In a small planetary reducer, the first stage's carrier takes the load of three planets and passes it to the next stage's sun. It has no bearing of its own; the planets centre it. The datum is its face towards the planets.

Requirements:
- three pins, 5 mm in diameter and hardened, evenly spaced 13.5 mm off the axis, held at this end only;
- each pin loaded with 0.8 kN, 5 mm beyond the datum, for 2 s at a time;
- the sun's end: 19 teeth of module 0.8, 20°, turned down to 16 mm across, flush with the datum, to be driven without play at 32.5 N m;
- room: a round pocket 37 mm across, whose floor is 6.4 mm in front of the datum and turns at another speed;
- grease all round;
- 600 pieces a year.

The pins stick out on one side, so they try to tilt in their holes, and that settles material and thickness. In a 4 mm plate, with 3.8 mm of hole behind the chamfer, the edge pressure is about 0.5 GPa. Aluminium would give way. At 3 mm it would pass 0.85 GPa, beyond what 42CrMo4 at 30 HRC bears before it yields. So the plate is 4 mm of that steel, and it needs no heat treatment that could warp it.

The outline is laser-cut: a hub 21 mm across with three lobes of 4.5 mm radius, which leaves 2 mm round each pin and 0.5 mm to the pocket's wall. Fillets of 4 mm join lobes and hub. The pin holes are reamed to 4.97 mm for a press fit.

The middle is broached to the sun's own tooth form, 14.3 mm inside, tight on the tips and close on the flanks.

The model, in CadQuery:

```python
"""First carrier. Its origin is on the face away from the planets; the datum is the face at z = 4."""

import math
import cadquery as cq


class Gear:
    def __init__(self, module, teeth, shift):
        self.module, self.teeth, self.shift = module, teeth, shift


PRESS = 0.03  # how much a pressed shaft is over its hole
FIRST_PIN = (5, 13.8)  # needle roller DIN 5402, within h5
FIRST_SUN, SECOND_SUN = Gear(0.5, 12, 0.4), Gear(0.8, 19, 0)
FIRST_PLANET = Gear(FIRST_SUN.module, 42, -FIRST_SUN.shift)
FIRST_PLANETS = 3
PRESSURE_ANGLE = 20
FIRST_R = FIRST_SUN.module * (FIRST_SUN.teeth + FIRST_PLANET.teeth) / 2
TOOTH_EDGE = 0.2
SPLINE_D, SPLINE_BORE = 16, 14.3  # stub teeth that drive the second sun
CARRIER_T, CARRIER_LOBE_R, CARRIER_WAIST = 4, 4.5, 10.5


def polar(radius, angle):
    return radius * math.cos(math.radians(angle)), radius * math.sin(math.radians(angle))


def base_r(gear):
    return gear.module * gear.teeth / 2 * math.cos(math.radians(PRESSURE_ANGLE))


def flank(gear, radius, thinning):
    """Half the angle of an involute tooth at that radius."""
    involute = lambda angle: math.tan(angle) - angle
    pressure = math.radians(PRESSURE_ANGLE)
    thickness = gear.module * (math.pi / 2 + 2 * gear.shift * math.tan(pressure)) - thinning
    return math.degrees(thickness / (gear.module * gear.teeth) + involute(pressure) - involute(math.acos(min(base_r(gear) / radius, 1))))


def gear_outline(gear, root_r, flank_from, flank_to, tip_r, thinning=0):
    """Spur teeth with one on +x: involute flanks, joined by arcs through root and tip. A ring gear's gaps have the shape of such teeth."""
    radii, step = (flank_from, (flank_from + flank_to) / 2, flank_to), 360 / gear.teeth
    outline = cq.Workplane("XY").moveTo(*polar(flank_from, -flank(gear, flank_from, thinning)))
    for k in range(gear.teeth):
        middle = k * step
        rising, falling = ([polar(r, middle + side * flank(gear, r, thinning)) for r in radii] for side in (-1, 1))
        outline = (
            outline.threePointArc(rising[1], rising[2])
            .threePointArc(polar(tip_r, middle), falling[2])
            .threePointArc(falling[1], falling[0])
            .threePointArc(polar(root_r, middle + step / 2), polar(flank_from, middle + step - flank(gear, flank_from, thinning)))
        )
    return outline.close()


def spline_teeth():
    """The first carrier's hole: tight on the stub teeth's tips, close on their flanks."""
    inside, outside = SPLINE_BORE / 2, (SPLINE_D - PRESS) / 2
    return gear_outline(SECOND_SUN, inside, inside, outside, outside, -0.01)


def carrier_blank():
    blank = cq.Workplane("XY").circle(CARRIER_WAIST).extrude(CARRIER_T)
    lobe = (
        cq.Workplane("XY")
        .center(FIRST_R / 2, 0)
        .slot2D(FIRST_R + 2 * CARRIER_LOBE_R, 2 * CARRIER_LOBE_R)
        .extrude(CARRIER_T)
    )
    for k in range(FIRST_PLANETS):
        blank = blank.union(lobe.rotate((0, 0, 0), (0, 0, 1), k * 360 / FIRST_PLANETS))
    return (
        blank.edges("|Z")
        .filter(lambda e: abs(math.hypot(e.Center().x, e.Center().y) - CARRIER_WAIST) < 0.01)
        .fillet(CARRIER_T)
    )


pin_hole_d = FIRST_PIN[0] - PRESS

carrier = carrier_blank().cut(spline_teeth().extrude(CARRIER_T))
result = (
    carrier.copyWorkplane(cq.Workplane("XY", origin=(0, 0, CARRIER_T)))
    .polarArray(FIRST_R, 0, 360, FIRST_PLANETS)
    .cskHole(pin_hole_d, pin_hole_d + 2 * TOOTH_EDGE, 90)
)
```
